This is the lid of a benchtop RF instrument. It closes an opening 556 mm wide and 456 mm deep between four frame rails, each 22 mm high, and lies flush with their tops.

The front and rear rails carry M4 threads on their inner sides, 11 mm below the top, at the middle and 220 mm to either side. The lid is lowered in last but for the side covers, so its screws are driven from inside, through the open sides. No screw should show on top.

The frame is welded and painted, so expect the distance between the front and rear rails to stray by a millimetre or so. The lid must make electrical contact with the frame, through which it is earthed. It carries nothing but a hand now and then. Keep it under 3 kg. Clean, dry laboratory; 200 a year.

A flat sheet of this size would drum and sag, and it would have nowhere to hide its screws. Folding all four edges down answers both. The lid is a pan of 1.2 mm DC01, laser cut and bent, with notched corners. At 200 a year a press tool wouldn't pay.

It measures 555 x 454 mm. That leaves 0.5 mm at each side, where nothing is screwed, and 1 mm at front and rear. There, shims at each screw take up the coats and the frame's stray, so the flanges aren't pulled out of line.

The flanges are 20 mm deep and end within the height of the rails. Three 4.5 mm holes in the front one and three in the rear one, 11 mm below the face, meet the frame's threads.

The weight comes to 2.7 kg; in 1.5 mm sheet it would be 3.4. Powder coat covers the lid except where it is masked for contact with the frame.

CAD program (CadQuery, mm):

```python
"""Top panel."""

import cadquery as cq

CLEAR = {2.5: 2.9, 3: 3.4, 4: 4.5, 5: 5.5, 6: 6.6}  # ISO 273
WIDTH = 600
DEPTH = 500
TUBE = 22
INNER_W = WIDTH - 2 * TUBE
INNER_D = DEPTH - 2 * TUBE
SHEET, PANEL_GAP = 1.2, 0.5
PAN_GAP = 1
PAN_DEPTH = 20
LID_SCREWS = (-220, 0, 220)


def folded(plane, span, depth, t, length):
    """Sheet with two square bends, its length centred on plane. Its face is at z = 0 and its flanges point down."""
    r = t
    bend = r + t
    return (
        cq.Workplane(plane)
        .moveTo(span / 2, -depth)
        .vLineTo(-bend)
        .tangentArcPoint((-bend, bend))
        .hLineTo(-span / 2 + bend)
        .tangentArcPoint((-bend, -bend))
        .vLineTo(-depth)
        .hLine(t)
        .vLineTo(-bend)
        .tangentArcPoint((r, r))
        .hLineTo(span / 2 - bend)
        .tangentArcPoint((r, -r))
        .vLineTo(-depth)
        .close()
        .extrude(length / 2, both=True)
    )


def pan(w, h, depth):
    """A panel with its face at z = 0 and four flanges folded back; the corners are notched."""
    return folded("XZ", w, depth, SHEET, h - 4 * SHEET).union(folded("YZ", h, depth, SHEET, w - 4 * SHEET))


def lid_pan():
    """The lid, screwed through its front and rear flanges."""
    screws = (
        cq.Workplane("XZ", origin=(0, 0, -TUBE / 2))
        .pushPoints([(x, 0) for x in LID_SCREWS])
        .circle(CLEAR[4] / 2)
        .extrude(INNER_D / 2, both=True)
    )
    return pan(INNER_W - 2 * PANEL_GAP, INNER_D - 2 * PAN_GAP, PAN_DEPTH).cut(screws)


result = lid_pan()
```
